- Closes the underside of a steering servo and takes the heads of the screws that clamp its body.
- Datum: centre of the joint with the aluminium case, z up. The case is 39.3 x 19.5 mm, with a recess of 37.1 x 17.3 mm to locate in.
- Circuit board over x = -17.3 to 0.9, underside at z = 1.1; it must not be touched by anything hard. A foam pad, 10 x 14 mm at x = -7, pushes it up and needs its base at z = -1.7.
- Motor, 17 mm across at x = 9.75, ends at z = -0.3; its solder lugs reach z = -1.4.
- Four screws at (±17.5, ±7.75): shank 1.7 mm, head 3.7 x 1.8 mm, bearing at z = -2, each with a 1.7 x 0.6 mm rubber ring.
- Rubber lead neck, 6.2 x 3.4 mm, through the -x wall, centred at z = 0.3, to be squeezed.
- Dust and grit. Depth available below the joint, screw heads included: 4.2 mm.
- Yearly need: 20,000.

It is a shallow tray with many small seats, so I mould it in PA6-GF30, parted at the rim. Floor and walls are about 1 mm thick, and the inside of the floor lies at the pad's height.

The corners stay solid, because the screws clamp the whole body through them: 2 mm of nylon lies between each head and the case. The heads sit in recesses open to the outside and stand 1.1 mm below the floor, so the servo rests on them. Under each head a 2.7 mm counterbore leaves 0.5 mm round the shank, which squeezes the 0.6 mm ring.

Short lips, 0.9 mm thick, enter the case with 0.1 mm of play a side and stop 0.15 mm under the board. They leave out the screws, the motor and the lead. The wall steps in beneath them for support. A round relief of 17.4 mm clears the motor's end, and a 5.9 mm notch grips the lower part of the lead's neck.

The model, in CadQuery:

```python
"""Bottom cover. z = 0 is the underside of the screw heads, on which the servo rests; the joint with the case is at z = 3.8 (CASE_Z)."""

import math

import cadquery as cq

MOTOR_X = 9.75  # the motor's axis
BASE_Z = 1.1
CASE_Z = 3.8
DECK_Z = 21.5
COVER_L, COVER_W, COVER_R = 39, 19.3, 1
SCREW_X, SCREW_Y = 17.5, 7.75
SCREW_CLEAR = 2.2
DRAFT = 1
EDGE = 0.2  # clearance round and under the motor
LEAD_IN = 0.3
SPIGOT_PLAY = 0.1  # a side, round the mouldings' spigots
THROUGH = 5  # length of a cut that only has to pass a wall
REBATE_L = 37.1
REBATE_W = 17.3
LIP = 0.9
LIP_FROM_X, LIP_TO_X = -15.9, 2  # side lips
END_LIP_Y = (4.4, 5.9)
SPIGOT_DRAFT = 5
FLOOR = 1
TRAY_L, TRAY_W, CORNER_PAD_D = 37, 17.2, 5.8
HEAD_SEAT_Z, HEAD_RECESS_D = 1.8, 4.2
RING_BORE, RING_DEPTH = 2.7, 0.8
LIP_GAP = 0.15  # under the board
MOTOR_D = 17
MOTOR_L = 18
BOARD_Z = 4.9
LEAD_Z = 4.1
NOTCH_W, NOTCH_H = 5.9, 3  # smaller than its neck, which is squeezed onto the lead
CORNERS = [(sx * SCREW_X, sy * SCREW_Y) for sx in (-1, 1) for sy in (-1, 1)]


def level(z):
    return cq.Workplane("XY", origin=(0, 0, z))


def below(z):
    """A workplane at height z that looks down."""
    return cq.Workplane(cq.Plane(origin=(0, 0, z), xDir=(1, 0, 0), normal=(0, 0, -1)))


def drafted(sketch, bottom_z):
    """The sketch's outline at the joint, carried down to bottom_z and narrowed by the draft."""
    outline = sketch.reset().faces().val().outerWire()
    inset = (CASE_Z - bottom_z) * math.tan(math.radians(DRAFT))
    narrowed = outline.offset2D(-inset, "intersection")[0]
    solid = cq.Solid.makeLoft(
        [
            outline.moved(cq.Location((0, 0, CASE_Z))),
            narrowed.moved(cq.Location((0, 0, bottom_z))),
        ]
    )
    return cq.Workplane(obj=solid)


def lips_sketch(backing=0):
    """The spigot that enters a rebate of the middle case, clear of the screws, the motor and the lead; backing widens it outward."""
    inner_y, outer_y = END_LIP_Y
    side_x = (LIP_FROM_X + LIP_TO_X) / 2
    side_y = (REBATE_W - 2 * SPIGOT_PLAY - LIP + backing) / 2
    end_x = (REBATE_L - 2 * SPIGOT_PLAY - LIP + backing) / 2
    end_y = (inner_y + outer_y) / 2
    return (
        cq.Sketch()
        .push([(side_x, -side_y), (side_x, side_y)])
        .rect(LIP_TO_X - LIP_FROM_X, LIP + backing)
        .reset()
        .push([(sx * end_x, sy * end_y) for sx in (-1, 1) for sy in (-1, 1)])
        .rect(LIP + backing, outer_y - inner_y)
        .reset()
    )


def bottom_cover_skin():
    """The bottom cover as one solid, with the open recesses of the screw heads."""
    outline = cq.Sketch().rect(COVER_L, COVER_W).vertices().fillet(COVER_R)
    skin = drafted(outline, BASE_Z).faces("<Z").edges().fillet(LEAD_IN)
    recesses = (
        cq.Workplane("XY")
        .rarray(2 * SCREW_X + HEAD_RECESS_D, 2 * SCREW_Y + HEAD_RECESS_D, 2, 2)
        .rect(2 * HEAD_RECESS_D, 2 * HEAD_RECESS_D)
        .extrude(HEAD_SEAT_Z)
        .edges("|Z")
        .fillet(HEAD_RECESS_D / 2)
    )
    # screw holes, with seats for their rings
    return (
        skin.cut(recesses)
        .copyWorkplane(below(HEAD_SEAT_Z))
        .pushPoints(CORNERS)
        .cboreHole(SCREW_CLEAR, RING_BORE, RING_DEPTH)
    )


floor_z = BASE_Z + FLOOR

# tray; its wall steps in under each lip
tray_outline = (
    cq.Sketch()
    .rect(TRAY_L, TRAY_W)
    .push(CORNERS)
    .circle(CORNER_PAD_D / 2, mode="s")
    .reset()
    .face(lips_sketch(backing=LIP), mode="s")
)
tray = drafted(tray_outline, floor_z)

# room for the motor's end
motor_room = (
    level(DECK_Z - MOTOR_L - EDGE)
    .center(MOTOR_X, 0)
    .circle(MOTOR_D / 2 + EDGE)
    .extrude(FLOOR)
)

# the lips locate the cover and stop just under the board
lips = (
    level(CASE_Z)
    .placeSketch(lips_sketch())
    .extrude(BOARD_Z - LIP_GAP - CASE_Z, taper=SPIGOT_DRAFT)
)

# notch for the strain relief
notch = cq.Workplane("XY").box(THROUGH, NOTCH_W, NOTCH_H).translate((-COVER_L / 2, 0, LEAD_Z))

result = bottom_cover_skin().cut(tray).cut(motor_room).union(lips).cut(notch)
```
